The output of a valve actuator is an aluminium-bronze quadrant that turns 90 degrees at 1 rpm in oil. This piece is its bearing on the valve side.

Measure from the inner face of the iron base. There a 70 mm bore starts, 21 mm deep to a shoulder. The quadrant's journal is 63.94 mm across. Its thrust shoulder, about 71 mm across, stands 3.1 mm in front of the face and needs 0.1 mm of clearance at mid-float; the length that sets this must hold to 0.03 mm. An O-ring of 3.55 mm cord runs on the same journal at the bottom of the bore and needs at least 4.5 mm of length there.

In a stroke the bearing carries about 4 kN sideways. When the motor stalls on an end stop it sees about 27 kN, and up to 3 kN of thrust. We build 3,000 a year.

Load is high and speed very low: the journal slides at about 3 mm/s. A plain bearing suits that, and cast iron with its graphite runs well against hard bronze in oil. Continuously cast tube leaves little to remove. Seat and bore are turned in one chucking, so they share an axis.

The body is 70.06 mm across for a press fit in the 70 mm bore. The bore is turned to 64.06 mm, because pressing closes it. A flange 76 mm across and 3 mm thick takes the thrust and sets the quadrant's end float, so that thickness is the one held to 0.03 mm.

The body enters the base by 16.3 mm. That leaves 4.7 mm before the shoulder, and the bush's end becomes one wall of the O-ring's groove. With the flange the bearing is 19.3 mm long: 27 kN / (64 x 19.3 mm) = 22 MPa at a stall.

The model, in build123d:

```python
"""Front bush."""

from build123d import *

def profile(start, outside, inside=(), edge=0.5):
    """Half section (r, z) of a turned piece from steps (diameter, up to z), its outer corners chamfered except at grooves."""
    def run(steps):
        ends = [start] + [z for _, z in steps]
        return [(d / 2, z) for (d, _), low, high in zip(steps, ends, ends[1:]) for z in (low, high)]

    ends = [start] + [z for _, z in outside]
    grooves = [z for a, b, c, low in zip(outside, outside[1:], outside[2:], ends[1:]) if b[0] < min(a[0], c[0]) and b[1] - low < 3.5 for z in (low, b[1])]
    corners, points = run(outside) + run(inside or [(0, outside[-1][1])])[::-1], []
    for a, b, c in zip(corners[-1:] + corners, corners, corners[1:] + corners[:1]):
        before, after = Vector(a) - Vector(b), Vector(c) - Vector(b)
        short, long = sorted((before, after), key=lambda way: way.length)
        if not b[0] or b[1] in grooves or after.cross(before).Z <= 0:
            legs = [Vector()]
        elif short.X and short.length < 0.4:  # a low step is a lead-in
            legs = [long.normalized() * min(0.5, round(0.3 * long.length, 1))]
        else:
            legs = [way.normalized() * round(min(edge, 0.3 * short.length), 1) for way in (before, after)]
        points += [(b[0] + leg.X, b[1] + leg.Y) for leg in legs]
    return points


JOURNAL_D = 64
BUSH_WALL = 3
FRONT_BUSH = profile(-BUSH_WALL, [(JOURNAL_D + 12, 0), (JOURNAL_D + 2 * BUSH_WALL + 0.06, 16.3)], [(JOURNAL_D + 0.06, 16.3)])  # the bore closes to size when pressed in


def section(points):
    """An outline (r, z) in a plane through the axis; a third number rounds that corner."""
    with BuildSketch(Plane.XZ) as sketch:
        Polygon(*[p[:2] for p in points], align=None)
        for r, z, radius in (p for p in points if len(p) == 3):
            fillet(sketch.vertices().sort_by_distance((r, z))[0], radius)
    return sketch.sketch


outline = FRONT_BUSH

with BuildPart() as piece:
    revolve(section(outline), Axis.Z)

result = piece.part
```
